The electronics on top of a six-arm drone need a light lid against sun and rain that comes off without tools. Heights are from the arms' top faces and radii from the centre. Six posts with 4 mm flat ends stand midway between the arms at radius 144 and carry the lid at 28 mm; the tallest unit below reaches 25 mm. The lid must overlap the rim of a hexagonal lower shell, 336 mm across flats with its flats across the arms, which ends 4 mm up and is cut open above the arms. Rubber rings pulling 8 N hook onto M3 studs 13 mm up, 20 mm beside the arms at 60, 120, 240 and 300°. Leads lying on the arms at 0 and 180° only, up to 4.2 mm high, pass under the edge. Mast feet begin at radius 170.7 on the same two arms, and propellers sweep from radius 222. Forty are wanted each year.

A wide, shallow lid at forty a year suits vacuum forming: the form is cheap, and 1 mm ASA is light and stands the weather. The edge, notches and holes are cut afterwards.

The rim is 340 mm across flats, so it passes over the 336 mm shell and stays inside the mast feet. It begins 1 mm above the arms and overlaps the shell by 3 mm, so rain runs off outside, except at the notches. The lowest 5 mm leans in by 3° to leave the form.

Above that the skirt changes from a hexagon into a circle of 161 mm radius and slopes inward, so it also draws freely. The flat top rests on the six posts, which carry a sheet that would sag by itself, and clears the tallest unit by 3 mm.

Over the arms at 0 and 180° a notch, 22 mm wide, opens the edge to 4.5 mm above the arm, enough for the leads. But the shell is open above every arm, so a bare notch leaves a gap 4.5 mm high, where rain can splash in. The other four arms carry no leads and get no notch: the edge clears them by 1 mm, and no more than that is left open. In the two notches, foam closes the gap: a soft closed-cell strip, 20 mm wide like the shell's cut, 13 mm high and 5 mm thick, is stuck inside the lid above each by its upper 8 mm. The 5 mm below hang through the notch's 4.5 mm, so they press on the arm and close round the leads. The model shows the lid alone, without the strips. Four 3.2 mm holes take the M3 screws of the studs for the rubber rings.

CAD program (CadQuery, mm):

```python
"""Cover, in its place on the drone: the arms' top faces lie at z = 249."""

import math
import cadquery as cq

ARMS = (0, 60, 120, 180, 240, 300)  # the arms' angles
m3_close = 3.2
shell_t, shell_draft, shell_corner_r = 1, 3, 4
cover_flat, cover_rim_z, cover_lip, cover_top_z, cover_top_r = 170, 250, 5, 278, 161
cover_notch_w, cover_notch_h = 22, 3.5
LATCHES = [(240, 20), (300, -20), (60, 20), (120, -20)]  # arm, offset from it
latch_upper_z = 262


def polar(r, angle, side=0):
    """The point r along the ray at this angle, and side to the left of it."""
    c, s = math.cos(math.radians(angle)), math.sin(math.radians(angle))
    return r * c - side * s, r * s + side * c


def parted_outline(flat, z, corner_r=None):
    """Twelve edges in turn, a side and a corner for each arm: of a hexagon with round corners, or of a circle."""
    outline = cq.Workplane("XY", origin=(0, 0, z))
    if corner_r:
        half = (flat - corner_r) * math.tan(math.radians(30))
        corner = (flat - corner_r) / math.cos(math.radians(30)) + corner_r
        outline = outline.moveTo(*polar(flat, ARMS[0], -half))
        for a in ARMS:
            outline = outline.lineTo(*polar(flat, a, half))
            outline = outline.threePointArc(polar(corner, a + 30), polar(flat, a + 60, -half))
    else:
        outline = outline.moveTo(*polar(flat, ARMS[0] - 25))
        for a in ARMS:
            outline = outline.threePointArc(polar(flat, a), polar(flat, a + 25))
            outline = outline.threePointArc(polar(flat, a + 30), polar(flat, a + 35))
    return outline.close().val()


def cover_form(inset=0.0, below=0.0):
    """The cover as a solid: lip, skirt that runs from six sides into a circle, flat top."""
    lean = math.tan(math.radians(shell_draft))
    flat, corner = cover_flat - inset, shell_corner_r - inset
    sections = [
        parted_outline(flat + below * lean, cover_rim_z - below, corner),
        parted_outline(flat - cover_lip * lean, cover_rim_z + cover_lip - 0.3 * inset, corner),
        parted_outline(cover_top_r - 0.6 * inset, cover_top_z - inset),
    ]
    return cq.Workplane(obj=cq.Solid.makeLoft(sections, True))


def latch_seats(form, z):
    """For each latch, the plane on the shell's outside at this height, its z outward."""
    seats = []
    for a, side in LATCHES:
        ray = cq.Edge.makeLine(cq.Vector(*polar(0, a, side), z), cq.Vector(*polar(2 * cover_flat, a, side), z))
        point = ray.intersect(form.val()).Edges()[0].endPoint()
        spot = cq.Vertex.makeVertex(*point.toTuple())
        face = min(form.faces().vals(), key=lambda f: f.distance(spot))
        seats.append(cq.Plane(origin=point, normal=face.normalAt(point)))
    return seats


outside, inside = cover_form(), cover_form(shell_t, 1)
cover = outside.cut(inside)

# only the arms at 0 and 180 carry leads; foam stuck inside closes the notches round them
notches = (
    cq.Workplane("XY", origin=(0, 0, cover_rim_z))
    .rarray(2 * cover_flat, 1, 2, 1)
    .box(12, cover_notch_w, 2 * cover_notch_h)
)
cover = cover.cut(notches)

for seat in latch_seats(outside, latch_upper_z):
    cover = cover.cut(cq.Workplane(seat).circle(m3_close / 2).extrude(2 * shell_t, both=True))

result = cover
```
